This plate rides on a robot's moving saddle and carries an exchangeable fixture. Its mass costs acceleration on every move. Datum: the fixture's centre; rear is positive.

- Saddle below: two cheeks, 10 wide and 120 long, at ±60 across, centred at -50. M5 threads at -95 and -5; one 4 mm dowel in each cheek at -50.
- Fixture above: 450 square, 15 thick. M6 screws from above at ±158 across, on the centreline. Two 6 mm dowels stand up from this plate, 70 to the right, at ±169, so that it fits one way only.
- Fixture and saddle must lie parallel.
- Load: 80 N anywhere on the fixture, even at its rear edge.
- Quantity: 200 a year.

Low mass and two true faces point to 6061 plate, laser cut and then faced on both sides to 8 mm. At 360 mm square it reaches past the fixture's screws and dowels but stays inside its edge.

Six windows take out what carries nothing. They leave a 22 mm frame, ribs over the saddle's cheeks and a 44 mm band for the M6 threads. The plate drops from 2.8 kg to about 1.5.

The worst load is 80 N on the rear edge. Where the rear middle window begins, 147 mm from it, 90 mm of width remains: 80·147/(90·8²/6) = 12 MPa, even without the fixture's help, and roughly twice that with the load at a corner.

The M5 screws are countersunk, so the fixture lies flat. The saddle's dowels enter reamed slip holes, while the fixture's dowels are pressed in here and stay when fixtures are changed.

The part in build123d (millimetres):

```python
"""Table plate."""

import math
from types import SimpleNamespace
from build123d import *

UP = (0, 0, 1)
DOWN = (0, 0, -1)
FRONT = (0, -1, 0)
BACK = (0, 1, 0)
RIGHT = (1, 0, 0)


def grid(xs, ys, zs):
    return [(x, y, z) for x in xs for y in ys for z in zs]


def pair(half, middle=0):
    return (middle - half, middle + half)


def row(count, pitch, middle=0):
    return [middle + (k - (count - 1) / 2) * pitch for k in range(count)]


CLEAR = {3: 3.4, 4: 4.5, 5: 5.5, 6: 6.6, 8: 9, 12: 13}
SUNK_HEAD = 2.24  # ISO 10642, times the thread
LEAD_IN, PRESS, SLIP = 0.5, -0.025, 0.02  # a reamed hole is this much under or over its dowel
STAND_TOP = 660
BASE_W = 600
RUBBER_FOOT_H = 25
BASE = Pos(0, 0, STAND_TOP + RUBBER_FOOT_H)
COLUMN_H = 445
COLUMN_INNER = 8
BEAM_H = COLUMN_H - 50  # height of its middle
WEB = 6
CARRIAGE_Z = 31
MOTOR_HOLES = 23.57
FLAG_L = 18
SENSOR_Y = -17.8
RAIL_12 = SimpleNamespace(w=12, h=8, pitch=25, m=3, grip=3.5, screw=10, block_w=27, under=3, top=13, across=10, tapped=3.5)  # MGN12
RAIL_15 = SimpleNamespace(w=15, h=12.5, pitch=60, m=4, grip=7.2, screw=16, block_w=34, under=4.5, top=24, across=13, tapped=6)  # EG15
TABLE_Y, HEAD_X, SLIDE_H = -60, -38, 488
SADDLE_AHEAD = 50
Y_FLOOR_H, X_FLOOR_Y, Z_FLOOR_Y, Z_MIDDLE_H = 81, 269, 204, 476
Y_AXIS = SimpleNamespace(
    name="Y", frame=BASE * Plane(origin=(0, 0, Y_FLOOR_H), x_dir=BACK, z_dir=UP).location, ends=(-300, 315), at=TABLE_Y - SADDLE_AHEAD, travel=(-170, 230),
    motor=280, idler=-275, jack=-310, post=0, guide=RAIL_15, gauge=35, rail_l=580, rail_at=15, every=1, blocks=pair(31), block_l=56.8, along=13, datum_l=100, speed=800, torque=1.6, running=0.4)
X_AXIS = SimpleNamespace(
    name="X", frame=BASE * Plane(origin=(0, X_FLOOR_Y, BEAM_H), x_dir=RIGHT, z_dir=FRONT).location, ends=pair(BASE_W / 2), at=HEAD_X, travel=pair(235),
    motor=270, idler=-273, jack=-BASE_W / 2 - COLUMN_INNER, post=0, guide=RAIL_12, gauge=32, rail_l=595, rail_at=0, every=2, blocks=pair(35), block_l=34.7, along=7.5, datum_l=80, speed=800, torque=1.6, running=0.4)
Z_END_T = 8
Z_AXIS = SimpleNamespace(
    name="Z", frame=BASE * Plane(origin=(HEAD_X, Z_FLOOR_Y, Z_MIDDLE_H), x_dir=UP, z_dir=FRONT).location, ends=pair(129), at=SLIDE_H - Z_MIDDLE_H, travel=(-80, 20),
    motor=97, idler=-104, jack=-129 - Z_END_T, post=25, guide=RAIL_12, gauge=32, rail_l=200, rail_at=-20, every=1, blocks=(0,), block_l=45.4, along=10, datum_l=32, speed=350, torque=1.2, running=0.6)
for ax in (Y_AXIS, X_AXIS, Z_AXIS):
    ax.seat = CARRIAGE_Z - ax.guide.top
    ax.rail_holes = row(math.ceil(ax.rail_l / ax.guide.pitch), ax.guide.pitch)
    ax.rail_screws = grid([ax.rail_at + x for x in ax.rail_holes[::ax.every]], pair(ax.gauge), [ax.seat])
    ax.block_screws = [(b + x, g + y) for b in ax.blocks for g in pair(ax.gauge) for x in pair(ax.along) for y in pair(ax.guide.across)]
    ax.motor_screws = grid(pair(MOTOR_HOLES, ax.motor), pair(MOTOR_HOLES), [-WEB])
    ax.sensor = (ax.travel[1] + ax.post + FLAG_L / 2 - 1, SENSOR_Y, 0)
    ax.sensor_lead = (ax.sensor[0] - 24, SENSOR_Y, 0)
    ax.carriage = ax.frame * Pos(ax.at, 0, CARRIAGE_Z)
SADDLE_CHEEK = (55, 65)
SADDLE_H = 30
TABLE, TABLE_T = 360, 8
SADDLE_SCREWS, SADDLE_DOWELS = grid(pair(45), pair(sum(SADDLE_CHEEK) / 2), [SADDLE_H]), grid([0], pair(sum(SADDLE_CHEEK) / 2), [SADDLE_H])
FIXTURE_SCREWS = grid(pair(158), [0], [0])
FIXTURE_DOWELS = grid([70], pair(169), [0])
TABLE_FRAME = BASE * Pos(0, TABLE_Y, Y_FLOOR_H + CARRIAGE_Z + SADDLE_H)


def aim(spot, out):
    return Plane(origin=spot, z_dir=out).location


def drill(spots, out, d, depth):
    """Holes into the face whose normal is out."""
    with Locations(*(aim(s, out) for s in spots)):
        Cylinder(d / 2, depth, align=(Align.CENTER, Align.CENTER, Align.MAX), mode=Mode.SUBTRACT)


def thread(spots, out, m, depth):
    """Threads through a wall, or in a hole that goes on."""
    drill(spots, out, m, depth)


def lead_in(spots, out, d, size=LEAD_IN):
    with Locations(*(aim(s, out) for s in spots)):
        Cone(d / 2, d / 2 + size, size, align=(Align.CENTER, Align.CENTER, Align.MAX), mode=Mode.SUBTRACT)


def countersink(spots, out, m, depth):
    drill(spots, out, CLEAR[m], depth)
    lead_in(spots, out, CLEAR[m], (SUNK_HEAD * m - CLEAR[m]) / 2)


def blind_holes(spots, out, d, depth):
    """Holes that end in the drill's point."""
    drill(spots, out, d, depth)
    with Locations(*(aim(s, out) * Pos(0, 0, -depth) for s in spots)):
        Cone(0, d / 2, 0.3 * d, align=(Align.CENTER, Align.CENTER, Align.MAX), mode=Mode.SUBTRACT)


def dowel_holes(spots, out, d, depth, blind=False):
    (blind_holes if blind else drill)(spots, out, d, depth)
    lead_in(spots, out, d, 0.3)


def pad(plane, spots, size, r, amount, mode=Mode.ADD):
    """Rounded rectangles on a plane, raised or, with a negative amount, sunk."""
    with BuildSketch(plane) as outline:
        with Locations(*spots):
            if 2 * r >= min(size):
                SlotOverall(max(size), min(size), rotation=90 * (size[1] > size[0]))
            else:
                RectangleRounded(*size, r)
    extrude(outline.sketch, amount=amount, dir=plane.z_dir, mode=mode)


def window(plane, spots, size, r, depth):
    pad(plane, spots, size, r, -depth, Mode.SUBTRACT)


def moved(spots, by):
    return [tuple(p + q for p, q in zip(s, by)) for s in spots]


def seen_from(frame, source, spots):
    """Spots of one frame in the coordinates of another."""
    return [tuple(round(v, 6) for v in (frame.inverse() * source * Pos(s)).position) for s in spots]


TABLE_SCREWS, TABLE_DOWELS = (moved(seen_from(TABLE_FRAME, Y_AXIS.carriage, s), (0, 0, TABLE_T)) for s in (SADDLE_SCREWS, SADDLE_DOWELS))

with BuildPart() as table:
    pad(Plane.XY, [(0, 0)], (TABLE, TABLE), 10, TABLE_T)
    top = Plane.XY.offset(TABLE_T)
    window(top, [(x, y) for x in pair(118) for y in pair(90)], (80, 136), 10, TABLE_T)
    window(top, [(0, 118)], (110, 80), 10, TABLE_T)
    window(top, [(0, -118)], (80, 80), 10, TABLE_T)
    countersink(TABLE_SCREWS, UP, 5, TABLE_T)
    dowel_holes(TABLE_DOWELS, UP, 4 + SLIP, TABLE_T)
    dowel_holes(moved(FIXTURE_DOWELS, (0, 0, TABLE_T)), UP, 6 + PRESS, TABLE_T)
    thread(FIXTURE_SCREWS, DOWN, 6, TABLE_T)

result = table.part
```
